Every link joint of a palletizing robot turns on a pin in two taper roller bearings. This piece closes the pin's free end, supports it in the fork and sets the bearings' preload. Distances run outward from the outer face of the bearing's inner ring (40 mm bore).

- Pin: its tail, 29.96 mm across, sticks out 27 mm and has an M12 thread in its end.
- Lip seal for a 50 mm shaft, from 1 to 9 mm.
- Fork cheek of cast aluminium, from 12 to 39 mm, with a 50 H7 bore.
- The preload is chosen at assembly, in steps of hundredths of a millimetre, and must not depend on how hard a screw is tightened or on the cheek's position.
- When a crash buffer is hit, up to 36 kN pass from pin to cheek.
- Hosed down; must come out again for a bearing change.
- 1,500 a year.

Pin, seal and cheek share one axis, so one turned piece of C45 serves all three. Its neck, 49.96 mm h6, slides into the cheek and is also the seal's track. Its 30 H7 bore takes the pin's tail. At 36 kN the tail presses with 36,000 / (30 × 27) = 44 MPa and the neck on the aluminium with 27 MPa, both harmless.

The neck's end pushes on the inner ring. The bore is 29 mm deep and the tail 27 mm long, so 2 mm remain for shim rings. An M12 screw pulls the cap down until it seats on them, and the shims alone decide the preload.

For that the cap must touch nothing else. Its neck is 41 mm long, which holds the 96 mm flange 2 mm off the cheek. The screw's head lies flush in a 20 mm counterbore, over an 8 mm floor.

The part in build123d (millimetres):

```python
"""Pivot cap."""

import math
from collections import namedtuple
from build123d import *

LEAD_IN = 0.8
EDGE_BREAK = 0.5
BREAK_RUN_OUT = 0.4  # the chamfer mill's point runs so far beside the edge
POCKET_CORNER = 12
SLIP = 0.04
CLEAR = {3: 3.4, 4: 4.5, 5: 5.5, 6: 6.6, 8: 9, 10: 11, 12: 13.5, 16: 17.5, 20: 22, 24: 26}
NOTCH_DEPTH = 2  # of a milled V-groove
FORK_OUT = 30
STEP_D = 50
CAP_D = 96
CAP_T = 10
TAPER_W = 19
TAPER_SEAT = 28


def lift(z):
    return Pos(0, 0, z)


def outline(corners):
    """A closed wire through corners (x, y) or (x, y, radius)."""
    points, ends, edges = [Vector(c[0], c[1]) for c in corners], [], []
    for k, (corner, p) in enumerate(zip(corners, points)):
        a, b = (points[k - 1] - p).normalized(), (points[(k + 1) % len(points)] - p).normalized()
        r, half = corner[2] if len(corner) > 2 else 0, math.radians(a.get_angle(b)) / 2
        ends.append((p + a * (r / math.tan(half)), p + (a + b).normalized() * (r / math.sin(half) - r), p + b * (r / math.tan(half))) if r else (p,))
    for k, end in enumerate(ends):
        edges.append(Edge.make_line(ends[k - 1][-1], end[0]))
        if len(end) > 1:
            edges.append(Edge.make_three_point_arc(*end))
    return Wire(edges)


def turned(profile, at=Location()):
    """The half section (r, z[, radius]) revolved about z."""
    return at * Solid.revolve(Plane.XZ * Face(outline(profile)), 360, Axis.Z)


def bevelled(profile):
    """A half section whose corners (r, z, size) are chamfered."""
    out = []
    for k, (r, z, *size) in enumerate(profile):
        ways = [(Vector(*other[:2]) - Vector(r, z)).normalized() for other in (profile[k - 1], profile[(k + 1) % len(profile)])]
        out += [(r + way.X * size[0], z + way.Y * size[0]) for way in ways] if size else [(r, z)]
    return out


def rectangle(w, h, radius=0, centre=(0, 0)):
    return [(centre[0] + x * w / 2, centre[1] + y * h / 2, radius) for x, y in ((-1, -1), (1, -1), (1, 1), (-1, 1))]


def inset(corners, by):
    """The corners of the outline that lies so far inside."""
    points, out = [Vector(c[0], c[1]) for c in corners], []
    hand = math.copysign(1, sum(points[k - 1].cross(p).Z for k, p in enumerate(points)))
    for k, (corner, p) in enumerate(zip(corners, points)):
        a, b = (p - points[k - 1]).normalized(), (points[(k + 1) % len(points)] - p).normalized()
        q = p + Vector(0, 0, hand).cross(a + b) * (by / (1 + a.dot(b)))
        out.append((q.X, q.Y, corner[2] - by * math.copysign(1, hand * a.cross(b).Z) if corner[2:] and corner[2] else 0))
    return out


def slab(corners, z0, z1):
    return Solid.extrude(lift(z0) * Face(outline(corners)), (0, 0, z1 - z0))


Pocket = namedtuple("Pocket", "name spot w length high")
Notch = namedtuple("Notch", "name spot run ramps", defaults=(4,))
Tongue = namedtuple("Tongue", "name spot t length w high")
Break = namedtuple("Break", "name spot shape side size", defaults=(1, EDGE_BREAK))
Saddle = namedtuple("Saddle", "name spot rim size")


def bore_of(hole):
    r, point = hole.d / 2, 0 if hole.flat else 0.3 * hole.d
    if hole.tap:
        mouth = [(hole.tap[0] / 2, 0), (hole.tap[0] / 2, -hole.tap[2]), (r, -hole.tap[2])]
    elif hole.ream:
        mouth = [(hole.ream / 2, 0), (hole.ream / 2, -hole.depth)]
    else:
        mouth = [(hole.sink / 2, 0), (r, r - hole.sink / 2)] if hole.sink else [(r, 0)]
    return turned([(0, 0), *mouth, (r, -hole.depth), (0, -hole.depth - point)], hole.spot)


def chip_of(edge):
    """What an edge break takes off."""
    within, beside, deep = edge.side * (edge.size + BREAK_RUN_OUT), edge.side * BREAK_RUN_OUT, edge.size + BREAK_RUN_OUT
    if not isinstance(edge.shape, list):
        r = edge.shape / 2
        return turned([(r - within, BREAK_RUN_OUT), (r + beside, -deep), (r + beside, BREAK_RUN_OUT)], edge.spot)
    cone = Solid.make_loft([lift(BREAK_RUN_OUT) * outline(inset(edge.shape, within)), lift(-deep) * outline(inset(edge.shape, -beside))], ruled=True)
    return edge.spot * (slab(inset(edge.shape, -2 * beside), -deep, BREAK_RUN_OUT) - cone if edge.side > 0 else cone)


def on_saddle(edge, point, rise):
    """The place on a saddle's chamfer so far above a point of its rim."""
    return point + Vector(point.X, point.Y).normalized() * (edge.size + rise) + Vector(0, 0, rise)


def room_of(seat):
    if isinstance(seat, Break):
        return chip_of(seat)
    if isinstance(seat, Saddle):
        heights = [p.Z for p in seat.rim]
        rims = [[on_saddle(seat, p, z - p.Z) for p in seat.rim] for z in (min(heights) - 3 * seat.size, max(heights) + 1)]
        return seat.spot * Solid.make_loft([Wire([Edge.make_spline(rim, periodic=True, parameters=list(range(len(rim) + 1)))]) for rim in rims], ruled=True)
    if isinstance(seat, Tongue):
        return [seat.spot * slab(rectangle(seat.length + 2, seat.w / 2, centre=(0, way * (seat.t / 2 + seat.w / 4))), 0, seat.high) for way in (1, -1)]
    if isinstance(seat, Pocket):
        return seat.spot * slab(rectangle(seat.w, seat.length, POCKET_CORNER), 0, seat.high)
    if isinstance(seat, Notch):
        flank = [(0, -NOTCH_DEPTH), (NOTCH_DEPTH + 0.5, 0.5)]
        groove = Solid.extrude(Plane.YZ.offset(-seat.run / 2) * Face(outline([*flank, (-NOTCH_DEPTH - 0.5, 0.5)])), (seat.run, 0, 0))
        end = Solid.revolve(Plane.YZ * Face(outline([*flank, (0, 0.5)])), 180, Axis.Z)
        return seat.spot * groove.fuse(*(Rot(0, 0, a) * Pos(-seat.run / 2, 0) * end for a in (0, 180)))
    r, inner, h = seat.d / 2, seat.clear / 2, seat.high
    if seat.run:
        x = seat.run / 2
        wire = Wire([Edge.make_line((-x, -r), (x, -r)), Edge.make_three_point_arc((x, -r), (x + r, 0), (x, r)), Edge.make_line((x, r), (-x, r)),
                     Edge.make_three_point_arc((-x, r), (-x - r, 0), (-x, -r))])
        return seat.spot * Solid.extrude(Face(wire), (0, 0, h))
    outer = [(r, h - LEAD_IN), (r + LEAD_IN, h)] if seat.fit == "bore" else [(r, h)]
    within = [(inner - LEAD_IN, h), (inner, h - LEAD_IN)] if seat.fit == "boss" else [(inner, h)]
    return turned([(inner, 0), (r, 0), *outer, *within], seat.spot)


def machine(seats=(), holes=()):
    """Cuts seats, counterbores and holes from the piece that is being built."""
    for seat in seats:
        add(room_of(seat), clean=False, mode=Mode.SUBTRACT)
    for size in sorted({h.d for h in holes}, reverse=True):
        add([bore_of(h) for h in holes if h.d == size], clean=False, mode=Mode.SUBTRACT)


BEARING_BACK = TAPER_SEAT - TAPER_W  # of an inner ring, under the lug's face
TAIL_D, TAIL_L, CAP_SCREW_Z = 30, 27, 37
CAP_NECK = BEARING_BACK + FORK_OUT + 2  # the cap stands off its cheek and seats on a shim, which sets the bearings' preload
CAP_SECTION = bevelled([(TAIL_D / 2, 0, 0.5), ((STEP_D - SLIP) / 2, 0, 1), ((STEP_D - SLIP) / 2, CAP_NECK), (CAP_D / 2, CAP_NECK, 0.5),
                        (CAP_D / 2, CAP_NECK + CAP_T - 2, 2), (10, CAP_NECK + CAP_T - 2),
                        (10, CAP_SCREW_Z), (CLEAR[12] / 2, CAP_SCREW_Z), (CLEAR[12] / 2, TAIL_L + 2), (TAIL_D / 2, TAIL_L + 2)])
section = CAP_SECTION
holes = ()

with BuildPart() as piece:
    with BuildSketch(Plane.XZ):
        Polygon(*section, align=None)
    revolve(axis=Axis.Z)
    machine(holes=holes)

result = piece.part
```
